- Fills the narrow gap at a rotating robot joint, under a stretched rubber band that would otherwise sag into it.
- Datum: the joint's axis, and the end face of the fixed socket.
- Socket: flat end face, from 139 to 148 mm across.
- Inside: a round collar of 140.9 mm, which stands still with the socket.
- Opposite: the turning housing's flat rim, 1.6 mm away, from 143.5 to 151 mm across.
- Outside: the band, seated on the socket's 148 mm neck and reaching 1.4 mm over the gap.
- Motion: 120°/s, or 0.16 m/s at the rim. Load: only the band's light squeeze.
- No grease; dust possible.
- Two per robot, 60 a year.

The ring must hold up the band's free edge, and must not drag if the turning rim touches it. Acetal slides dry on painted or bare aluminium and keeps its size in damp air, so it needs no grease.

It is a flat ring cut from 1.2 mm sheet. In the 1.6 mm gap that leaves 0.4 mm free, so the joint isn't clamped. The bore is 141.2 mm, 0.15 mm clear of the collar all round, which centres it. The outside is 147.8 mm, just under the 148 mm neck, so the band passes from neck to ring almost without a step.

It has no fastening: collar, socket, rim and band enclose it on every side.

CAD program (build123d, mm):

```python
"""Large slide ring."""

import math
from collections import defaultdict
from types import SimpleNamespace
from build123d import *

X = Vector(1, 0, 0)
Z = Vector(0, 0, 1)
DOWN = (Align.CENTER, Align.CENTER, Align.MAX)
LEAD = 0.5  # lead-in chamfer
TRIPOD = 6.35  # 1/4-20 UNC, ISO 1222
PITCH = {2.5: 0.45, 3: 0.5, 4: 0.7, 5: 0.8, 6: 1, 8: 1.25, TRIPOD: 1.27}  # ISO 261 coarse


def polar(r, angle, z=0):
    return Vector(r * math.cos(math.radians(angle)), r * math.sin(math.radians(angle)), z)


def frame(origin, z_dir, x_dir=None):
    return Location(Plane(origin, x_dir=x_dir, z_dir=z_dir))


def drill(holes):
    """Cuts a table of holes into the part being built."""
    alike = defaultdict(list)
    for h in holes:
        alike[h[2:]].append(frame(h.at, -h.along))
    for (d, depth, _, blind, sink, _), places in alike.items():
        with Locations(*places):
            Cylinder(d / 2, depth, align=DOWN, mode=Mode.SUBTRACT)
            if blind:
                Cylinder((d - PITCH[d]) / 2, depth + 3 * PITCH[d], align=DOWN, mode=Mode.SUBTRACT)
            if sink:
                Cone(d / 2, sink / 2, (sink - d) / 2, align=DOWN, mode=Mode.SUBTRACT)


def outline(points):
    """A flat face through corners (u, v), or (u, v, radius) where the corner is rounded."""
    corners, spans = [Vector(*p[:2]) for p in points], []
    for k, p in enumerate(points):
        here = corners[k]
        if len(p) < 3 or not p[2]:
            spans.append((here,))
            continue
        a, b = (corners[k - 1] - here).normalized(), (corners[(k + 1) % len(points)] - here).normalized()
        half = math.radians(a.get_angle(b)) / 2
        back = p[2] / math.tan(half)
        spans.append((here + a * back, here + (a + b).normalized() * (p[2] / math.sin(half) - p[2]), here + b * back))
    edges = []
    for span, following in zip(spans, spans[1:] + spans[:1]):
        if len(span) == 3:
            edges.append(Edge.make_three_point_arc(*span))
        if (following[0] - span[-1]).length > 1e-6:
            edges.append(Edge.make_line(span[-1], following[0]))
    return Face(Wire(edges))


def spin(profile, mode=Mode.ADD, axis=Axis.Z):
    """Revolves a profile of (radius, height) about an axis through the origin."""
    across = X if abs(axis.direction.Z) > 0.5 else Z
    revolve(Plane((0, 0, 0), x_dir=across, z_dir=across.cross(axis.direction)) * outline(profile), axis, mode=mode)


def oblong(u0, u1, v0, v1, r=0):
    return [(u0, v0, r), (u1, v0, r), (u1, v1, r), (u0, v1, r)]


GAP = 1.6  # between a housing's mouth and the next link
BAND_SUNK = 1.5
SLIDE_RING_T = 1.2
COLLAR = 3  # of an output flange, on which the next link seats
CAN_FLOOR = 5


def joint_size(**given):
    """One size of joint. The housing's origin is where barrel and branch cross; the drive's heights count from the output face toward the lid."""
    j = SimpleNamespace(**given)
    j.neck_r = j.r - BAND_SUNK
    j.screw_back = j.neck / 2 - 0.3  # radial screws, from a socket's end
    j.face = COLLAR - GAP - j.mouth
    j.rear = j.seat + j.depth
    j.shaft = j.rear + 6
    j.stator = j.shaft + 4 + j.coil
    j.crest = j.stator + j.stack + 2
    j.can_top = j.stator + j.stack + j.coil + 1.5 + CAN_FLOOR
    j.bearing = j.can_top - CAN_FLOOR + LEAD
    j.steady = j.bearing + 1  # the tube's bearing
    j.in_pcd = j.air + 2 * j.in_m + 0.5  # a key reaches these screws past the magnets
    j.in_d = j.in_pcd + 2.5 * j.in_m + 1
    j.lid_screws = [polar(j.r - j.wall - 2.5, a) for a in j.lid_angles]
    return j


LARGE = joint_size(
    name="Large", r=75.5, wall=4.5, mouth=82.4, branch=92, neck=13, socket=138, link_m=5, link_n=10, link_screw=16,
    rim=53, crown=85, lid_angles=(75, 145, 215, 285), lid_lengths=(20, 45, 45, 20),
    gear=32, flange=142, flange_t=11, pcd=130, bolt=5, bolt_n=12, bolt_length=25, body=110, pilot=116, seat=23, depth=25, ledge=12,
    out_d=97, out_pcd=72, out_m=5, out_n=12, out_length=16, web=8, in_m=4, in_length=8, bore=36,
    motor=94, stack=23, coil=5.5, air=70, rotor_bore=58, lead_r=40, lead_hole=10, lead_pitch=3, gauge=16, spring=0.8, squeeze=850,
    motor_nm=3, amps=16.9, rated=220, peak=330, speed=120, gear_grams=(2050, 700, 350), motor_grams=(340, 200, 220))


def slide_ring_profile(j):
    return oblong(j.socket / 2 + 1.6, j.neck_r - 0.1, 0, SLIDE_RING_T)


profile = slide_ring_profile(LARGE)
holes = ()

with BuildPart() as piece:
    spin(profile)
    drill(holes)

result = piece.part
```
